- Carries the throttle servo on a mower's engine deck and anchors the sheath of the Bowden cable that it pulls. 600 a year.
- Datum: the servo's output axis, horizontal and 45 mm above the deck.
- Servo: body 40.4 × 20 mm, its middle 10.1 mm to one side of the axis; four M3 screws on 49.5 × 10 mm.
- Horn 22 mm long, level at mid stroke, swinging 30 degrees each way. Its plane is 15.5 mm from the servo's mounting face.
- The cable leaves upward; its sheath ends in a bush for a 6 mm hole.
- Servo torque 2 N m at stall.
- Two M5 screws from below, 40 mm apart.
- Engine vibration, rain and petrol.

The servo pulls on the cable and the sheath pushes back with the same force. If one part holds both, the deck never feels it. So I fold a C from 2 mm DC01: a 30 mm foot, an 85 mm wall for the servo and a 30 mm top flange for the sheath, all 80 mm wide.

The 6 mm sheath hole is straight above the horn's tip at mid stroke, 40 mm higher, so the cable runs almost in line through its 22 mm of travel. At stall the pull is 2 / 0.022 = 91 N. It acts about 17 mm from the wall's middle and bends the wall by 1.5 N m. At the weakest height, beside the servo's opening and through its screw holes, 32 mm of sheet is left, which gives about 72 MPa.

The opening is 41 × 20.6 mm, so the servo drops in and rests on its ears. Laser and two bends make the part, and zinc protects it.

CAD program (CadQuery, mm):

```python
"""Servo bracket. The origin is on the deck, 45 below the servo's output axis, in the wall's face away from the horn; the axis runs along x, and z is up."""

import cadquery as cq

PANEL = 2  # folded panels, and their bend radius
SERVO_UP = 45
SERVO_FOOT = 30
HORN_L = 22
SERVO_SCREWS = [(a, b) for a in (-34.85, 14.65) for b in (-5, 5)]  # standard servo, 49.5 x 10
SERVO_BOLTS = [(-18, -30), (-18, 10)]
SHEATH_STOP, SHEATH_BUSH = (-18, -HORN_L, SERVO_UP + 40), 6  # where a Bowden cable's sheath ends
CLEAR = {3: 3.4, 4: 4.5, 5: 5.5, 6: 6.6, 8: 9, 10: 11}  # ISO 273

inside = (
    cq.Workplane("XY")
    .box(SERVO_FOOT - PANEL, 80, SERVO_UP + 40 - 2 * PANEL, centered=False)
    .translate((-SERVO_FOOT, -50, PANEL))
    .edges("|Y and >X")
    .fillet(PANEL)
)

bracket = (
    cq.Workplane("XY")
    .box(SERVO_FOOT, 80, SERVO_UP + 40, centered=False)
    .translate((-SERVO_FOOT, -50, 0))
    .edges("|Y and >X")
    .fillet(2 * PANEL)
    .cut(inside)
)

bracket = (
    bracket.copyWorkplane(cq.Workplane("YZ", origin=(0, 0, SERVO_UP)))
    .moveTo(-10.1, 0)
    .rect(41, 20.6)
    .pushPoints(SERVO_SCREWS)
    .circle(CLEAR[3] / 2)
    .cutBlind(-PANEL)
)

bracket = (
    bracket.copyWorkplane(cq.Workplane("XY", origin=(0, 0, PANEL)))
    .pushPoints(SERVO_BOLTS)
    .hole(CLEAR[5], PANEL)
    .copyWorkplane(cq.Workplane("XY", origin=SHEATH_STOP))
    .pushPoints([(0, 0)])
    .hole(SHEATH_BUSH, PANEL)
)

result = bracket
```
